Each suction pad of a glass lifter hangs from a square arm and must follow the glass: 10 mm of free travel up and down, and 5° of rocking along the arm. Design the piece between pad and arm.

Heights are from the pad plate's top face, on the pad's centre.
- Arm: 50 mm wide, its underside at 28 mm with the pad hanging, or 32 mm at the four inner pads.
- Bolt: a 12 mm shoulder bolt crosses the arm at 53 mm with the pad hanging.
- Spring: 21 mm outside, standing on the plate at the centre, under the arm.
- Plate: aluminium, and can be tapped M6.

The pad normally carries 785 N, and 1.57 kN if one vacuum circuit fails. With the pane upright, that load acts across or along the arm. It is used outdoors, and bare edges will rust. Quantity: 2,200 a year.

One folded U does the job: its floor is screwed to the plate and its two cheeks straddle the arm. The inside is 52 mm wide, 1 mm clear of the arm on each side.

Each cheek has a 12.4 mm slot that gives the bolt exactly 10 mm of travel. The pad hangs on the slots' upper ends, with 10 mm of steel above them. The bolt is also the pivot for rocking.

The sideways load sets the section. If one cheek takes 1.57 kN at bolt height, 48 mm above the floor, its 80 mm wide foot sees 226 MPa in 5 mm sheet. S355 allows that, and mild steel would be close to yield.

A 22 mm hole lets the spring through to the plate. Four 6.6 mm screw holes lie 27 mm along the arm from the centre, clear of the spring. The blank is laser-cut, folded at a 5 mm radius, tumbled and zinc-plated. The sheet must be ordered as S355MC, which folds at a radius of one thickness; ordinary S355J2 could crack there, just where the cheek is stressed most.

The model, in FreeCAD:

```python
"""Pad bracket."""

import math
import FreeCAD as App
import Part
from FreeCAD import Vector

CLEAR = {3: 3.4, 4: 4.5, 5: 5.5, 6: 6.6, 8: 9}  # clearance holes, ISO 273
ARM_Z = 80
PAD_TOP = 27
BRACKET_THICK, BRACKET_R, BRACKET_INSIDE, BRACKET_LENGTH = 5, 5, 52, 80
CHEEK_R, CHEEK_KNEE = 16, 12
BRACKET_SCREWS = [(x, y) for x in (-27, 27) for y in (-7.5, 7.5)]
BOLT_D = 12
SLOT_WIDTH = 12.4
FLOAT = 10
SPRING_HOLE = 22


def rounded_block(width, bottom, top, radius):
    """A block along X with its two long bottom edges rounded."""
    block = Part.makeBox(BRACKET_LENGTH, width, top - bottom, Vector(-BRACKET_LENGTH / 2, -width / 2, bottom))
    edges = [e for e in block.Edges if abs(e.CenterOfMass.z - bottom) < 1e-3 and abs(e.CenterOfMass.y) > 1]
    return block.makeFillet(radius, edges)


def tangent_point(point, centre, radius, side):
    """Where a line from the point touches the circle."""
    away = Vector(*point) - Vector(*centre)
    angle = math.atan2(away.y, away.x) + side * math.acos(radius / away.Length)
    return centre[0] + radius * math.cos(angle), centre[1] + radius * math.sin(angle)


def extruded_profile(edges):
    """A profile drawn at y = -BRACKET_INSIDE, extruded through both cheeks."""
    return Part.Face(Part.Wire(edges)).extrude(Vector(0, 2 * BRACKET_INSIDE, 0))


def at(x, z):
    """A point on the profile plane."""
    return Vector(x, -BRACKET_INSIDE, z)


bolt, half = ARM_Z - PAD_TOP, BRACKET_LENGTH / 2
play = (SLOT_WIDTH - BOLT_D) / 2

# folded sheet
top = bolt + 2 * CHEEK_R
outside = rounded_block(BRACKET_INSIDE + 2 * BRACKET_THICK, 0, top, BRACKET_R + BRACKET_THICK)
inside = rounded_block(BRACKET_INSIDE, BRACKET_THICK, top + 10, BRACKET_R)
bracket = outside.cut(inside)

# cheek outline
x, z = tangent_point((half, CHEEK_KNEE), (0, bolt), CHEEK_R, 1)
outline = Part.makePolygon([at(-x, z), at(-half, CHEEK_KNEE), at(-half, 0), at(half, 0), at(half, CHEEK_KNEE), at(x, z)])
crown = Part.Arc(at(x, z), at(0, bolt + CHEEK_R), at(-x, z)).toShape()
bracket = bracket.common(extruded_profile(outline.Edges + [crown]))

# bolt slots
r = SLOT_WIDTH / 2
slot_mid, slot_top = bolt - FLOAT / 2, bolt - play
slot_low = 2 * slot_mid - slot_top
slot = extruded_profile([
    Part.LineSegment(at(r, slot_low), at(r, slot_top)).toShape(),
    Part.Arc(at(r, slot_top), at(0, slot_top + r), at(-r, slot_top)).toShape(),
    Part.LineSegment(at(-r, slot_top), at(-r, slot_low)).toShape(),
    Part.Arc(at(-r, slot_low), at(0, slot_low - r), at(r, slot_low)).toShape(),
])
bracket = bracket.cut(slot)

# spring and screw holes
holes = [Part.makeCylinder(SPRING_HOLE / 2, BRACKET_THICK)]
holes += [Part.makeCylinder(CLEAR[6] / 2, BRACKET_THICK, Vector(sx, sy, 0)) for sx, sy in BRACKET_SCREWS]
bracket = bracket.cut(holes)

result = bracket.removeSplitter()
Part.show(result)
```
